Design the housing that holds the thrust end of a 16 mm ball screw in a slide bed. It takes two 12 x 28 x 8 mm angular-contact bearings side by side, on an axis 36 mm above the bed's underside, with 565 N of thrust running and 1,130 N at the peak, in both directions; a separate cap with M3 screws on a 24 mm square closes them in from the motor side. The bed gives a trough 52 ±0.03 mm wide with its floor at 10 mm, and beside it flat seats at 19.5 mm. On the carriage side the block also carries two rubber stops with M4 studs, which meet the carriage at ±27.5 mm and 48.5 mm up, and on top a 14 mm high sensor with M3 screws 19 mm apart, under a cover whose inside is at 71 mm. Yearly need: 300.

Thrust in both directions and a true axis are the main demands. I mill the block from 6061, with a foot 51.94 ±0.03 mm wide that the trough's flanks locate to 0.06 mm play, or 0.12 mm at the worst.

The 28 mm bore is 18 mm deep: 16 mm for the bearings and 2 mm for the cap's spigot. It ends at a 6 mm lip with a 23 mm hole. At peak thrust the lip's ring carries 1,130 N on 200 mm², under 6 MPa.

Four M5 screws go down from the top at ±19.5 mm, leaving 2.75 mm of wall beside the bearing bore. At about 4 kN each and a friction of 0.15 they hold 2,400 N, twice the peak.

Above the trough the block widens to 72 mm, which gives the stops solid metal at ±27.5 mm. The top is at 55 mm, so the sensor ends at 69 mm, 2 mm below the cover.

The model, in FreeCAD:

```python
"""Fixed block."""

import math
import FreeCAD as App
import Part
from FreeCAD import Vector

PITCH = {2.5: 0.45, 3: 0.5, 4: 0.7, 5: 0.8, 6: 1, 8: 1.25}
TAP_DRILL = {2.5: 2.05, 3: 2.5, 4: 3.3, 5: 4.2, 6: 5, 8: 6.8}
CLEAR = {2.5: 2.9, 3: 3.4, 4: 4.5, 5: 5.5, 6: 6.6}
CBORE = {2.5: 5, 3: 6, 4: 7.5, 5: 9.5}
LEAD_IN = 0.4  # chamfer at the mouth of a seat


def grid(xs, ys):
    return [(x, y) for x in xs for y in ys]


def both(v):
    return (-v, v)


PAD_Z = 10
TROUGH_Y = 26
REGISTER_Y = TROUGH_Y - 0.03  # half the width of what sits in it
AXIS_Z = 36  # motor and ball screw
FIXED_L = 24
PILLOW_FOOT, PILLOW_HEAD, PILLOW_TOP = REGISTER_Y, 36, 55  # half widths of foot and head, and height of the top
PILLOW_SCREW_Y, PILLOW_SCREW_Z = 19.5, 46.5
FIXED_SCREWS = (6, 18)
FIXED_LIP, FIXED_LIP_D = 6, 23
FIXED_BEARING = (12, 28)
CAP_HOLES = grid(both(12), both(12))
BUFFER_Y = 27.5
BUFFER_Z = 48.5
BUFFER_THREAD = 11.2
SENSOR_X = 3.5
SENSOR_Y = 9.5


def outline(corners):
    """A closed outline in the YZ plane through corners (y, z, radius)."""
    bends = []
    for before, here, after in zip(corners[-1:] + corners[:-1], corners, corners[1:] + corners[:1]):
        at, radius = Vector(0, here[0], here[1]), here[2]
        back = (Vector(0, before[0], before[1]) - at).normalize()
        on = (Vector(0, after[0], after[1]) - at).normalize()
        half = back.getAngle(on) / 2
        leg = radius / math.tan(half)
        inward = (back + on).normalize()
        middle = at + inward * (radius / math.sin(half) - radius)
        bends.append((at + back * leg, middle, at + on * leg))
    edges = []
    for bend, following in zip(bends, bends[1:] + bends[:1]):
        edges.append(Part.Arc(*bend).toShape())
        edges.append(Part.LineSegment(bend[2], following[0]).toShape())
    return Part.Face(Part.Wire(edges))


def symmetric(half):
    """The corners of the +u half, from the bottom up, and their mirror images."""
    return half + [(-c[0], *c[1:]) for c in reversed(half)]


def drill_depth(size, depth):
    return depth + 3 * PITCH[size]


def tapped(size, depth, at, way):
    return [
        Part.makeCylinder(size / 2, depth, at, way),
        Part.makeCylinder(TAP_DRILL[size] / 2, drill_depth(size, depth), at, way),
    ]


def seat(d, depth, at, way):
    """A bore with a lead-in."""
    return [
        Part.makeCylinder(d / 2, depth, at, way),
        Part.makeCone(d / 2 + LEAD_IN, d / 2, LEAD_IN, at, way),
    ]


def pillow_outline():
    return symmetric([(PILLOW_FOOT, PAD_Z, 1), (PILLOW_FOOT, 30, 10), (PILLOW_HEAD, 42, 3), (PILLOW_HEAD, PILLOW_TOP, 2)])


def pillow(length, screws):
    """The face toward the carriage lies at x = 0."""
    block = outline(pillow_outline()).extrude(Vector(length, 0, 0))
    down = Vector(0, 0, -1)
    holes = []
    for x, y in grid(screws, both(PILLOW_SCREW_Y)):
        top = Vector(x, y, PILLOW_TOP)
        holes.append(Part.makeCylinder(CLEAR[5] / 2, PILLOW_TOP - PAD_Z, top, down))
        holes.append(Part.makeCylinder(CBORE[5] / 2, PILLOW_TOP - PILLOW_SCREW_Z, top, down))
    for y in both(SENSOR_Y):
        holes += tapped(3, 6, Vector(SENSOR_X, y, PILLOW_TOP), down)
    for y in both(BUFFER_Y):
        holes += tapped(4, BUFFER_THREAD, Vector(0, y, BUFFER_Z), Vector(1, 0, 0))
    return block.cut(holes)


blank = pillow(FIXED_L, FIXED_SCREWS)
axis = Vector(FIXED_L, 0, AXIS_Z)
inward = Vector(-1, 0, 0)
holes = seat(FIXED_BEARING[1], FIXED_L - FIXED_LIP, axis, inward)
holes.append(Part.makeCylinder(FIXED_LIP_D / 2, FIXED_L, axis, inward))
for y, z in CAP_HOLES:
    holes += tapped(3, 7, axis + Vector(0, y, z), inward)

result = blank.cut(holes).removeSplitter()
Part.show(result)
```
